Sheet metal up to 6 mm thick is pushed against this part, the business end of a backgauge finger, with up to 500 N, while 15 kg may rest on it. It must offer two stops, 50 mm apart in depth. It is fixed to a 64 mm wide flap that can swing up about a pivot; each push must hold the flap down, not lift it. From the pivot's axis, with y toward the operator: the flap has a flat seat 3 mm below the axis from y = 42, where a step rises 8 mm, to its end at 61, with M5 threads at x = ±24, y = 51 and a 4 mm dowel between them. Scale and sharp sheet edges rub on it all day. 400 a year.

Sharp edges hitting the same two faces call for a hard surface, and the faces set the flange length. The tip is milled from 42CrMo4, hardened, then ground on both gauging faces.

It is a step, 64 mm wide. The nose is at y = 118 and the second face at 68. Between them the sheet rests on a ledge 6 mm below the pivot, so the middle of a 6 mm edge still pushes 3 mm below it. The nose lies lower still.

A groove 5 mm wide and 1.5 mm deep at the foot of the second face lets the grinding wheel run out and the sheet's edge reach the face. It leaves 6.5 mm of steel: 147 N at the nose, 50 mm away, gives 16 N/mm².

An 8 mm lap lies on the flap's seat under two sunk M5 screws. Its rear face meets the flap's step, which takes the push. The dowel has 0.1 mm of play all round and only catches a sideways slip.

The part in CadQuery (millimetres):

```python
"""Driven tip."""

import cadquery as cq

CLEAR, COUNTERBORE = 5.5, 9  # M5
SLIDE = 64
SLIDE_T = 18
PIVOT_UP = 13
FLAP_STEP = 42
FLAP_END = 61
FLAP_TOP = SLIDE_T - PIVOT_UP
TIP_T, TIP_STEP, TIP_END, TIP_SCREW_Y, TIP_EDGE, TIP_DOWEL, TIP_ROOT = 8, 68, 118, 51, 8, 4, 0.5
TIP_LEDGE = -6  # the sheet pushes below the pivot, and so holds the flap down
TIP_RELIEF = (5, 1.5)  # the groove at the foot of the second face

stock = 0

top, lap, sole, back = FLAP_TOP, FLAP_TOP - TIP_T, TIP_LEDGE - TIP_T, FLAP_END + TIP_ROOT
brink, floor = TIP_STEP + TIP_RELIEF[0], TIP_LEDGE - TIP_RELIEF[1]
side = [(FLAP_STEP, top), (FLAP_STEP, lap), (back, lap), (back, sole), (TIP_END + stock, sole), (TIP_END + stock, TIP_LEDGE),
        (brink, TIP_LEDGE), (brink, floor), (TIP_STEP + stock, floor), (TIP_STEP + stock, top)]
roots = (
    cq.selectors.NearestToPointSelector((0, back, lap))
    + cq.selectors.NearestToPointSelector((0, brink, floor))
    + cq.selectors.NearestToPointSelector((0, TIP_STEP + stock, floor))
)

tip = (
    cq.Workplane("YZ")
    .polyline(side).close()
    .extrude(SLIDE / 2, both=True)
    .edges(roots).fillet(TIP_ROOT)
)
tip = (
    tip.copyWorkplane(cq.Workplane("XY", origin=(0, TIP_SCREW_Y, top)))
    .pushPoints([(s * (SLIDE / 2 - TIP_EDGE), 0) for s in (-1, 1)])
    .cboreHole(CLEAR, COUNTERBORE, 5, TIP_T)
    .pushPoints([(0, 0)])
    .hole(TIP_DOWEL + 0.2, TIP_T)
)

result = tip
```
